A rack holds 36 open sample tubes upright for a pipetting robot. Two identical levels guide the tubes above a solid base; design that level. 600 a year.

From the rack's centre:
- Tubes are 16 mm across, in 3 columns at 22 mm and 12 rows at 21 mm.
- Four spacers with M3 threads join the levels, at ±32 mm across and ±129 mm along.
- A soft mat lies on the lower level. At each tube it has four tongues, 3 mm wide, on the diagonals, rooted 11 mm from the tube's axis. They must be free to bend down as a tube goes in.
- Room for the rack: 80 × 278 mm.
- Tubes go in by hand, without scraping labels.
- Ethanol wiping, UV-C light, spilt sample.

The tubes get 17 mm holes, half a millimetre free all round; the mat does the centring. That alone does not save the labels: a tube put in by hand rubs the upper level's rims before it reaches the mat, and plain laser cutting would leave these sharp, with eight corners at each hole where the slots break in. So the laser cuts each of these corners to a radius of 0.5 mm, since brushing would leave them sharp through the sheet's thickness. Rotary brushes then deburr both faces and round all edges of holes and slots there by about 0.3 mm, before anodising.

The tongues decide the rest. Each hole has two crossed slots at 45°, 5 mm wide and 23 long, so every tongue has 1 mm free on each side up to 9 mm from the tube's axis, and 0.5 mm beyond the middle of its root. In between, the slot's round end closes in and just meets the corners of the root, where the tongue hardly moves. Between slots of neighbouring rows 3.3 mm of metal remains, enough for a plate that only steadies tubes standing on the base.

The outline is 74 × 268 mm with 3 mm corners, and 3.4 mm holes take the spacers' threads. Only the lower level needs the slots, but cutting both alike means one part and no mix-up.

It is 1.5 mm 5052 aluminium. With 36 slotted holes, laser cutting suits it: the whole pattern is one program with no tool. Anodising stands the ethanol and light.

CAD program (CadQuery, mm):

```python
"""Rack plate."""

import cadquery as cq

SIDES = (-1, 1)
SHEET = 1.5
RACK = (74, 268)
RACK_PITCH = (22, 21)
TUBE = (16, 88)
FINGER = 3
FINGER_ROOT = 11
CORNER = 0.5  # radius where a notch breaks into a tube's hole
CLEARANCE = {2.5: 2.9, 3: 3.4, 4: 4.5, 5: 5.5, 6: 6.6}

# what is cut out for one tube
opening = cq.Workplane("XY").circle((TUBE[0] + 1) / 2).extrude(SHEET)
for side in SIDES:  # the mat's fingers bend into these notches
    opening = opening.union(
        cq.Workplane("XY").slot2D(2 * FINGER_ROOT + 1, FINGER + 2, 45 * side).extrude(SHEET)
    )
# Round corners spare the tubes' labels; the edges on both faces are brushed round by 0.3 before anodising
opening = (
    opening.edges("|Z")
    .filter(lambda edge: max(abs(edge.Center().x), abs(edge.Center().y)) < TUBE[0] / 2)  # all other upright edges lie further out
    .fillet(CORNER)
)

openings = (
    cq.Workplane("XY")
    .rarray(*RACK_PITCH, 3, 12)
    .eachpoint(lambda loc: opening.val().moved(loc))
)

plate = (
    cq.Workplane("XY")
    .box(*RACK, SHEET, centered=(True, True, False))
    .edges("|Z")
    .fillet(3)
    .faces(">Z")
    .workplane(origin=(0, 0, SHEET))
    .rarray(RACK[0] - 10, RACK[1] - 10, 2, 2)
    .hole(CLEARANCE[3])
    .cut(openings)
)

result = plate
```
